- Catches petrol spilt at the filler of an aeroplane's built-in tank and leads it to a hose that runs overboard.
- Datum: the axis of the tank's neck, and the flat top of the tank. The flat ends 21 mm aft of the axis, where the tank's edge rounds down with a radius of 25 mm.
- The neck is 38 mm across and 22 mm high, with a 1.5 mm fillet at its foot. A bung with three hose nipples closes it, and must stay free to pull out.
- Room round the axis: 50 mm aft, to a bulkhead, and 39 mm forward.
- The drain hose slips over a 5 mm spout. It leaves 60° to the left of straight aft.
- No load beyond the hose's pull. Petrol and its vapour are always present.
- One for each aeroplane, 120 a year.

A cup round the neck with a spout at its floor is all that is needed. Cup and spout in one piece would need a mould with a side core. At 120 a year, sintered PA12 avoids that tool. Petrol-proof paint seals the slightly porous surface.

The cup is 62 mm across and 18 mm high, with 2 mm walls and a 3 mm floor. Round the neck it holds about 23 ml while the hose drains it. Its rim stays about 4 mm below the neck's top, so the bung can be gripped.

The floor's 38.3 mm hole leaves a bond line round the neck. A 1.5 mm chamfer underneath clears the fillet, so the cup sits flat on the tank. Aft, it overhangs the tank's rounded edge by 10 mm, and the gap under it grows to about 2 mm. On that side the floor has hardly any land to seal on, so petrol-proof epoxy must fill the chamfer all round. The spout's 2.8 mm bore starts 0.1 mm above the floor, so hardly any petrol stays behind.

CAD program (OpenSCAD, mm):

```openscad
// Scupper. A cup round the tank's neck; what is spilt there runs overboard through a hose.

$fn = 96;

eps = 1;
GLUE = 0.15;  // bond line
NECK_D = 38;
SCUPPER_D = 62;
SCUPPER_H = 18;
SCUPPER_FLOOR = 3;
SPOUT_L = 10;
SPOUT_ANGLE = -60;

SPOUT_D = 5;
SPOUT_BORE = 2.8;
WALL = 2;
CHAMFER = 1.5;


// Cylinder from the spout's mouth back into the cup
module spout(d, depth, above = 0) {
    rotate([0, 0, SPOUT_ANGLE])
        translate([SCUPPER_D / 2 + SPOUT_L - depth, 0, SCUPPER_FLOOR + 1.5])
            rotate([0, 90, 0])
                cylinder(d = d, h = depth + above);
}

// Floor and wall, open round the neck, with the neck's lower edge chamfered
module cup() {
    r = SCUPPER_D / 2;
    neck_r = NECK_D / 2 + GLUE;
    rotate_extrude()
        polygon([
            [neck_r + CHAMFER, 0],
            [r, 0],
            [r, SCUPPER_H],
            [r - WALL, SCUPPER_H],
            [r - WALL, SCUPPER_FLOOR],
            [neck_r, SCUPPER_FLOOR],
            [neck_r, CHAMFER]
        ]);
}

difference() {
    union() {
        cup();
        spout(SPOUT_D, SPOUT_L + 1);
    }
    spout(SPOUT_BORE, SPOUT_L + 4, eps);
}
```
